A wireless router, 260 × 48 × 18 mm and 280 g, goes on the left flank of a remotely driven locomotive. I need its mounting panel.

Datum: midway between the router's two M4 threads, which are 80 mm apart lengthwise in its back. The router reaches 78 mm rearward and 182 mm forward of that point. The chassis rail has an M8 slot 29.5 mm above it, free from 200 mm behind to 250 mm ahead. Below the rail an air spring bulges 8.5 mm past the rail's face, so 20 mm spacers will hold the panel off.

Don't add metal round the antennas. Expect vibration and stones from the ballast. Only one is needed each year.

Keeping metal away from the antennas points to plastic, and the light load allows it. The panel is a flat acetal sheet, 366 × 90 × 6 mm with 3 mm corners, laser-cut complete with its holes.

Two 9 mm holes, 331 mm apart, lie on the slot's line, 29.5 mm above the router's screws. They stand beyond both ends of the router, so the M8 screws can be reached with it in place. Above them 11 mm of material remains to the edge.

Two 4.5 mm holes take the router's screws from behind, which the 20 mm gap to the rail allows; the router is screwed on before the panel goes up. The sheet reaches 21 mm below the router's lower edge and shields its back from stones.

CAD program (CadQuery, mm):

```python
"""Side panel. x runs forward, y up and z outward, from the middle of the sheet's back; the datum between the router's threads is at x = -30, y = 0, on the outer face."""

import cadquery as cq

HALF = 22.5
CLEAR = {3: 3.4, 4: 4.5, 5: 5.5, 6: 6.6, 8: 9, 10: 11, 12: 13}
CHASSIS_Z = 305
PANEL = (366, 90, 6)
PANEL_AT = (-467, 253)
PANEL_BOLTS = (-163, 168)
ROUTER_HOLES = (-70, 10)

panel = (
    cq.Workplane("XY")
    .box(*PANEL, centered=(True, True, False))
    .edges("|Z")
    .fillet(3)
    .faces(">Z")
    .workplane(origin=(0, 0, PANEL[2]))
    .pushPoints([(x, CHASSIS_Z - HALF - PANEL_AT[1]) for x in PANEL_BOLTS])
    .hole(CLEAR[8])
    .pushPoints([(x, 0) for x in ROUTER_HOLES])
    .hole(CLEAR[4])
)

result = panel
```
